When a fitter draws out the rear panel of a robot's base, the interface board should come with it. This part carries the board behind the panel, and steadies a wiring bundle.

x runs inward from the panel's inner face, y to the left from its middle, z up from the table (mm).

- Two M4 screws pass through the panel at y = 14, z = 78 and 152.
- The board, 76 x 62, stands upright along x. Its M3 holes are at x = 12 and 78, z = 110 and 162. It faces right and needs 8 mm behind it.
- The bundle, in a 16 mm sleeve 18 long, runs vertically at x = 81.5, y = -16. It is tied at z = 71 with a 3.6 mm tie and pulls with up to 10 N.
- Everything passes an opening from y = -31 to 31. Stay below z = 180 and within x = 98.
- Indoors; 800 a year.

One strip of 1.5 mm steel, laser cut and bent twice, reaches all three neighbours. A 17 mm lip lies on the panel, a web 112 mm high carries the board, and a tab crosses to the bundle.

The web's outer face is at y = 24, and the studs of the board's spacers reach 28.5, which leaves 2.5 mm to the opening's edge as the tray slides out. Self-clinching nuts, two M4 in the lip and four M3 in the web, let every screw be driven from one side.

The tab is only 12 mm high, so it ends inside the sleeve's length and its edges stay off the wires. Two 3 x 6 mm slots, 11 apart, take the tie. The 10 N pull acts about 39 mm from the bend: 390 N mm on a section of 12 x 1.5 mm gives 87 MPa, which plain sheet steel bears. Above and below the tab the web stops at x = 83, level with the board's end.

CAD program (CadQuery, mm):

```python
"""Board tray. Here the panel's inner face is at x = -110, not 0; y and z are the brief's."""

import cadquery as cq

CLINCH = {3: (4.2, 6.3, 1.5), 4: (5.4, 7.9, 2)}  # hole, body and height of a self-clinching nut

PANEL_X = -110
SHEET_T, BEND_R = 1.5, 1.5
TRAY_Y, TRAY_X, TRAY_Z, TRAY_LIP, TRAY_TAB_Y, TRAY_WEB_X = 24, -19, (58, 170), 7, -28, -27
TRAY_SCREWS, TRAY_TIE = [(14, 78), (14, 152)], (-16, 71)
TIE_SLOT = (6, 3)
TIE_PITCH = 11
TIE_LAND = 6
INTERFACE_AT = (-65, 136)
INTERFACE_HOLES = [(x, y) for x in (-33, 33) for y in (-26, 26)]


def block(x, y, z):
    """A box between these limits."""
    return cq.Workplane(origin=(x[0], y[0], z[0])).box(x[1] - x[0], y[1] - y[0], z[1] - z[0], centered=False)


def tie_slots(x, y, z):
    """Two slots for a cable tie, through an upright sheet."""
    return (
        cq.Workplane("YZ", origin=(x, y, z))
        .rarray(TIE_PITCH, 1, 2, 1)
        .slot2D(*TIE_SLOT, angle=90)
        .extrude(3, both=True)
    )


# The bent sheet: its outside, less its inside, with the panel flange cut back to the lip
outside = block((PANEL_X, TRAY_X), (TRAY_TAB_Y, TRAY_Y), TRAY_Z).edges("|Z and >Y").fillet(BEND_R + SHEET_T)
inside = (
    block((PANEL_X + SHEET_T, TRAY_X - SHEET_T), (TRAY_TAB_Y - 10, TRAY_Y - SHEET_T), TRAY_Z)
    .edges("|Z and >Y")
    .fillet(BEND_R)
)
tray = outside.cut(inside).cut(block((PANEL_X - 5, PANEL_X + 5), (TRAY_TAB_Y - 10, TRAY_LIP), TRAY_Z))

# Only a narrow tab is left beyond the web, around the cable tie
tie_z = TRAY_TIE[1]
for z in ((tie_z + TIE_LAND, tie_z + TIE_LAND + 120), (tie_z - TIE_LAND - 120, tie_z - TIE_LAND)):
    tray = tray.cut(block((TRAY_WEB_X, TRAY_WEB_X + 20), (-40, 40), z))
tray = tray.cut(tie_slots(TRAY_X, *TRAY_TIE))

# Holes for the self-clinching nuts
tray_nuts = (
    cq.Workplane("YZ", origin=(PANEL_X, 0, 0))
    .pushPoints(TRAY_SCREWS)
    .circle(CLINCH[4][0] / 2)
    .extrude(SHEET_T)
)
board_nuts = (
    cq.Workplane("XZ", origin=(INTERFACE_AT[0], TRAY_Y, INTERFACE_AT[1]))
    .pushPoints(INTERFACE_HOLES)
    .circle(CLINCH[3][0] / 2)
    .extrude(SHEET_T)
)

result = tray.cut(tray_nuts).cut(board_nuts)
```
